Needed: 10,000 rear end plates a year for a servo motor. Each holds the rear bearing, and the position encoder behind it. Datum: shaft axis; z = 0 at the housing's end face, rearward positive; y up.

- Housing: bore 100 mm, 2 mm O-ring; four M4 × 16 screws from behind at x ±50.5, y ±31.5, threads 11 mm deep; two 4 mm pins at x ±27.5, y 47.5, standing out 6 mm.
- Steel bearing sleeve: 45.07 mm outside, pressed in from the front, z −12 to 6. A wave washer, 33 to 39 mm, pushes rearward at z 6 with 70 N.
- Shaft: 14 mm, passes through.
- Encoder: flat face at z 10; two M3 screws at x ±31, y 0, reaching 5.15 mm in.
- Cover: seats at z 10, 103 mm outside, bore 80 mm, 2 mm O-ring; four M4 screws at radius 46.5, at 0°, 90°, 180° and 270°, reaching 8 mm in.
- Lead: grommet for a 14 × 7 mm slot in a 4 mm wall, radius 31 at 75°.
- Motor's mounting: four M8 bolts at x ±46, y ±46, reached from behind, past this part.
- Bearing load 156 N; IP65; 110 °C.

Two spigots, a bearing hub and many bosses on one plate make this a die casting, in A380. Both sides are turned, which puts the sleeve seat and both spigots on the shaft's axis.

The web is 4 mm thick, from z 6 to 10. It backs the wave washer, carries the encoder's face and suits the grommet. Its 22 mm hole clears the shaft yet leaves the washer its full seat. The M3 screws reach deeper than the web, so each gets a 6 mm boss tied to the hub. Four 3 mm ribs brace the hub.

Each spigot is 7 mm long, with an O-ring groove that gives 20% squeeze. The cover's screws stand outside its O-ring, so their holes are blind and open no way for water. The plate is 6 mm thick under the M4 heads, which leaves 10 mm of screw in the housing. Two ears bring the width to 118 mm.

The part in build123d (millimetres):

```python
"""Rear shield."""

import functools
import math
from build123d import *

STOCK = 0.5  # left on the castings' machined faces
OUTER_DRAFT, INNER_DRAFT = 1.5, 3
LEAD_IN = 0.5
SPIGOT_PLAY = 0.08
FRAME = 110
MARK_D = 1.6
MARK_DEPTH = 0.4
TIE_X, TIE_Y = 50.5, 31.5  # the screws that hold the rear shield to the housing
WEB_T = 4
RIB_T = 3
RIB_R = 0.8
SPIGOT_L, SPIGOT_INSIDE = 7, 94
GROOVE_DEPTH = 1.6
GROOVE_W = 2.7
GROOVE_FROM = 2.5
REAR_SLEEVE_D, REAR_SLEEVE_L = 45, 18
TUBE_D, TOP_W, SIDE_H, TIE_BOSS_D, PROFILE_R = 109, 64, 42, 9, 1.5
PIN_X = 27.5
PIN_Y = 47.5
PIN_D = 4
BEAD_D = 3
REAR_BORE = 100
SHIELD_T, SHIELD_PLATE_T, EAR_SPAN, EAR_RIB_W, EAR_RIB_H, GUSSET_SPAN = 10, 6, 118, 5, 3, 105
EAR_MARKS = [(55, 16), (55, -16)]
REAR_HUB_D, SHIELD_BORE, COVER_BOSS_D, PLATE_BOSS_D = 51, 22, 9, 6
COVER_BORE, COVER_SPIGOT_INSIDE = 80, 72
GROMMET_R = 31
GROMMET_ANGLE = 75
GROMMET_L = 14
GROMMET_W = 7
COVER_THREAD, PLATE_THREAD = 9.5, 7
RIM_D = 103
COVER_CIRCLE = 93
PLATE_SCREW_R = 31
PITCH = {3: 0.5, 4: 0.7, 8: 1.25}
CLEAR = {3: 3.4, 4: 4.5}
ON_BASE = (Align.CENTER, Align.CENTER, Align.MIN)


def lean(depth, angle):
    return depth * math.tan(math.radians(angle))


def polar(radius, angle):
    return radius * math.cos(math.radians(angle)), radius * math.sin(math.radians(angle))


def mirrored(x, y):
    return [(x, y), (-x, y), (-x, -y), (x, -y)]


TIES = mirrored(TIE_X, TIE_Y)
PINS = [(PIN_X, PIN_Y), (-PIN_X, PIN_Y)]
COVER_SCREWS = [polar(COVER_CIRCLE / 2, a) for a in range(0, 360, 90)]
PLATE_SCREWS = [(PLATE_SCREW_R, 0), (-PLATE_SCREW_R, 0)]
GROMMET_X, GROMMET_Y = polar(GROMMET_R, GROMMET_ANGLE)


def outline(*corners, plane=Plane.XY):
    """A face from corners (x, y) or (x, y, rounding)."""
    with BuildSketch(plane) as face:
        Polygon(*[c[:2] for c in corners], align=None)
        for x, y, *rounding in corners:
            if rounding:
                fillet(face.vertices().sort_by_distance((x, y, 0))[0], rounding[0])
    return face.sketch


def half_section(*corners):
    """A face to revolve about z, from corners (radius, z) or (radius, z, rounding)."""
    return outline(*corners, plane=Plane.XZ)


def spigot_corners(bore, z, way):
    """The outside of a spigot with its O-ring groove, from its root at z to its chamfered end."""
    r, floor = (bore - SPIGOT_PLAY) / 2, bore / 2 - GROOVE_DEPTH
    near, far, end = z + way * GROOVE_FROM, z + way * (GROOVE_FROM + GROOVE_W), z + way * SPIGOT_L
    return [(r, z), (r, near), (floor, near), (floor, far), (r, far), (r, end - way * LEAD_IN), (r - LEAD_IN, end)]


def tapped_depth(d, thread):
    """How deep the tap drill's full diameter goes under a blind thread."""
    return thread + 2 * PITCH[d]


def tapped_section(d, thread):
    """A blind tapped hole that runs down from z = 0, with its drill's point."""
    r, depth = (d - PITCH[d]) / 2, tapped_depth(d, thread)
    return half_section((0, 0), (d / 2, 0), (d / 2, -thread), (r, -thread), (r, -depth), (0, -depth - lean(r, 20)))


@functools.cache
def tapped_hole(d, thread):
    with BuildPart() as hole:
        revolve(tapped_section(d, thread), Axis.Z)
    return hole.part


def body_outline(span, gussets=False):
    """The plate's outline, which follows the housing's: round with a flat top, ears at the sides, screw bosses and beads; the corners stay free for the mounting bolts."""
    with BuildSketch() as body:
        Circle(TUBE_D / 2)
        Rectangle(TOP_W, FRAME / 2, align=(Align.CENTER, Align.MIN))
        Rectangle(span, SIDE_H)
        if gussets:  # from the ears to the screw bosses
            Rectangle(GUSSET_SPAN, 2 * TIE_Y)
        with Locations(*TIES):
            Circle(TIE_BOSS_D / 2)
        for x, y in TIES:
            with Locations(Pos(x, y) * Rot(0, 0, math.degrees(math.atan2(y, x)))):
                Rectangle(TIE_BOSS_D, TIE_BOSS_D, align=(Align.MAX, Align.CENTER))
        with Locations(*[(x, -y) for x, y in PINS]):
            Circle(BEAD_D / 2)
        fillet(body.vertices().filter_by(lambda v: math.hypot(v.X, v.Y) < TUBE_D / 2 + 0.01 or abs(v.X) == span / 2 or v.Y == FRAME / 2), PROFILE_R)
    return body.sketch


@functools.cache
def shield_casting():
    web, spigot_end, hub_end = SHIELD_T - WEB_T, -SPIGOT_L - STOCK, SHIELD_T - WEB_T - REAR_SLEEVE_L
    face, cover_end = SHIELD_T + STOCK, SHIELD_T + SPIGOT_L + STOCK
    spigot_r, sleeve_r, cover_r, inside_r = REAR_BORE / 2 + STOCK, REAR_SLEEVE_D / 2 - STOCK, COVER_BORE / 2 + STOCK, SPIGOT_INSIDE / 2 - STOCK
    with BuildPart() as casting:
        extrude(Pos(0, 0, -STOCK) * body_outline(EAR_SPAN, gussets=True), SHIELD_PLATE_T + STOCK, taper=OUTER_DRAFT)
        Cylinder(spigot_r - 1, 3 * SHIELD_T, mode=Mode.SUBTRACT)
        # bearing hub, web, both spigots and the cover's seat
        revolve(half_section(
            (SHIELD_BORE / 2 - 2 * STOCK, web - STOCK), (sleeve_r - lean(REAR_SLEEVE_L, 2.5), web - STOCK, 1), (sleeve_r, hub_end), (REAR_HUB_D / 2, hub_end),
            (REAR_HUB_D / 2 + lean(REAR_SLEEVE_L, 2.5), web, 0.8), (inside_r - lean(web - spigot_end, INNER_DRAFT), web, 1.5), (inside_r, spigot_end),
            (spigot_r, spigot_end), (spigot_r + lean(SPIGOT_L, OUTER_DRAFT), -STOCK), (RIM_D / 2 + STOCK, -STOCK), (RIM_D / 2 + STOCK, SHIELD_PLATE_T),
            (RIM_D / 2, face), (cover_r + lean(SPIGOT_L, INNER_DRAFT), face), (cover_r, cover_end), (COVER_SPIGOT_INSIDE / 2 - STOCK, cover_end),
            (COVER_SPIGOT_INSIDE / 2 - 2 * STOCK, face), (SHIELD_BORE / 2 - STOCK, face)), Axis.Z)
        with BuildSketch(Plane.XY.offset(-WEB_T)):  # bosses for the cover screws
            with Locations(*COVER_SCREWS):
                Circle(COVER_BOSS_D / 2 - 1)
        extrude(amount=SHIELD_T + 1, taper=-INNER_DRAFT)
        with BuildSketch():  # ribs
            with PolarLocations((REAR_HUB_D + SPIGOT_INSIDE) / 4, 4, 45):
                Rectangle((SPIGOT_INSIDE - REAR_HUB_D) / 2 + 2, RIB_T)
        extrude(amount=web + 1, taper=-INNER_DRAFT)
        fillet(casting.edges(Select.NEW), RIB_R)
        with BuildSketch():  # bosses for the encoder's screws, tied to the hub
            with PolarLocations(PLATE_SCREW_R - PLATE_BOSS_D / 2 - 1, 2):
                Rectangle(PLATE_BOSS_D, RIB_T - 1)
        extrude(amount=web + 1, taper=-INNER_DRAFT)
        with Locations(*[(x, y, -0.5) for x, y in PLATE_SCREWS]):
            Cone(PLATE_BOSS_D / 2, PLATE_BOSS_D / 2 + lean(web + 1, INNER_DRAFT), web + 1, align=ON_BASE)
        with Locations(*[(x, y, face - COVER_THREAD) for x, y in COVER_SCREWS]):  # cored for the tap drill
            Cone(1.1, 1.5, COVER_THREAD, align=ON_BASE, mode=Mode.SUBTRACT)
        with BuildSketch(Plane.XY.offset(SHIELD_PLATE_T)):  # a rib across each ear
            with PolarLocations((RIM_D + EAR_SPAN) / 4 - 1.5, 2):
                RectangleRounded((EAR_SPAN - RIM_D) / 2 + 1, EAR_RIB_W, 1)
        extrude(amount=EAR_RIB_H, taper=10)
        with BuildSketch(Plane.XY.offset(SHIELD_PLATE_T)):
            with Locations(*EAR_MARKS):
                Circle(MARK_D * 0.75)
        extrude(amount=-2 * MARK_DEPTH, taper=20, mode=Mode.SUBTRACT)
    return casting.part


web, hub_end, cover_end = SHIELD_T - WEB_T, SHIELD_T - WEB_T - REAR_SLEEVE_L, SHIELD_T + SPIGOT_L
sleeve_r, bore_r, inside_r = REAR_SLEEVE_D / 2, SHIELD_BORE / 2, COVER_SPIGOT_INSIDE / 2
cover_hole, plate_hole = tapped_hole(4, COVER_THREAD), tapped_hole(3, PLATE_THREAD)
with BuildPart() as shield:
    add(shield_casting())
    # joint face and spigot toward the housing
    revolve(half_section(
        (FRAME, 0), *spigot_corners(REAR_BORE, 0, -1), (SPIGOT_INSIDE / 2 - 1, -SPIGOT_L), (SPIGOT_INSIDE / 2 - 1, hub_end), (FRAME, hub_end)), Axis.Z, mode=Mode.SUBTRACT)
    # sleeve seat, the shaft's way, the encoder's face, the cover's spigot and seat
    revolve(half_section(
        (0, hub_end), (sleeve_r + LEAD_IN, hub_end), (sleeve_r, hub_end + LEAD_IN), (sleeve_r, web), (bore_r, web), (bore_r, SHIELD_T - LEAD_IN),
        (bore_r + LEAD_IN, SHIELD_T), (inside_r, SHIELD_T), (inside_r, cover_end), *spigot_corners(COVER_BORE, SHIELD_T, 1)[::-1],
        (FRAME, SHIELD_T), (FRAME, 2 * cover_end), (0, 2 * cover_end)), Axis.Z, mode=Mode.SUBTRACT)
    with BuildSketch():
        with Locations(*TIES):
            Circle(CLEAR[4] / 2)
        with Locations(*PINS):
            Circle(PIN_D / 2)
        with Locations((GROMMET_X, GROMMET_Y)):
            SlotOverall(GROMMET_L, GROMMET_W, rotation=GROMMET_ANGLE - 90)
    extrude(amount=SHIELD_T, mode=Mode.SUBTRACT)
    with Locations(*[(x, y, SHIELD_T) for x, y in COVER_SCREWS]):
        add(cover_hole, mode=Mode.SUBTRACT)
    with Locations(*[(x, y, SHIELD_T) for x, y in PLATE_SCREWS]):
        add(plate_hole, mode=Mode.SUBTRACT)

result = shield.part
```
